- Pivot of the safety pawl on the back of a lift column.
- Datum: the pawl's mid-plane. The pawl is 25 mm thick with a 20.5 mm hole.
- Two welded ears, each 15 mm thick with a 20.5 mm hole, stand with their outer faces 28.5 mm either side of the datum.
- A torsion spring sits beside one ear, round the same axis. It is 15 mm long, with 26.5 mm inside diameter that shrinks to 26 mm when wound.
- The pawl swings 24 degrees. The pin may turn.
- Load: up to 25 kN across the pin, from the pawl, when the vehicle rests on it.
- Fitted from one side, and removable for service.
- Under a cover, damp air.
- 1,000 a year.

The pin is a shaft in double shear with a seat for the spring at one end. It is turned from C45 bar and zinc plated against damp.

The shank is 19.92 mm and passes both ears and the pawl with play. In shear, 25 kN over two sections of 312 mm² is 40 MPa. Bending governs: with the load spread evenly over the pawl and the ears, and 1 mm between them, the moment is 12.5 kN × (7.5 + 1 + 6.25) mm = 184 Nm. Over a section modulus of 776 mm³ that is 238 MPa, below the 305 MPa yield of normalised C45.

Next to the head a neck of 24 mm, 20 mm long, carries the spring. It leaves 1 mm a side when the spring is wound tight, and 5 mm of length to spare. The neck cannot enter the ear's hole, so its end face also locates the pin. The 32 mm head keeps the spring on.

A DIN 471 groove, 19 mm across and 1.3 mm wide, takes a circlip beyond the far ear, with 1 mm of end play for welding scatter. Both ends have 1 mm chamfers.

CAD program (CadQuery, mm):

```python
"""Pawl pin.

z = 0 is the underside of the head, 48.5 mm from the pawl's mid-plane when the neck
touches its ear; the shank points to -Z.
"""

import cadquery as cq

LOCK_EAR_T = 15
PAWL_T = 25
PAWL_PIN = 20
PAWL_PLAY = 2
ARBOR = (24, 20)  # the pawl pin's neck, which carries the spring
END_PLAY = 1  # under the circlips, for the scatter of rolled plate
PIN_END = 6
PIN_PLAY = 0.08

d, head_d, head_h = PAWL_PIN, 32, 4
grip = ARBOR[1] + PAWL_T + PAWL_PLAY + 2 * LOCK_EAR_T + END_PLAY
groove_d, groove_w = 19, 1.3

head = cq.Workplane("XY").circle(head_d / 2).extrude(head_h).faces(">Z").edges().chamfer(1)
neck = cq.Workplane("XY").circle(ARBOR[0] / 2).extrude(-ARBOR[1])
shank = (
    cq.Workplane("XY")
    .circle((d - PIN_PLAY) / 2)
    .extrude(-(grip + PIN_END))
    .faces("<Z")
    .edges()
    .chamfer(1)
)
groove = (
    cq.Workplane("XY")
    .workplane(offset=-grip)
    .circle(d / 2)
    .circle(groove_d / 2)
    .extrude(-groove_w)
)

result = shank.cut(groove).union(neck).union(head)
```
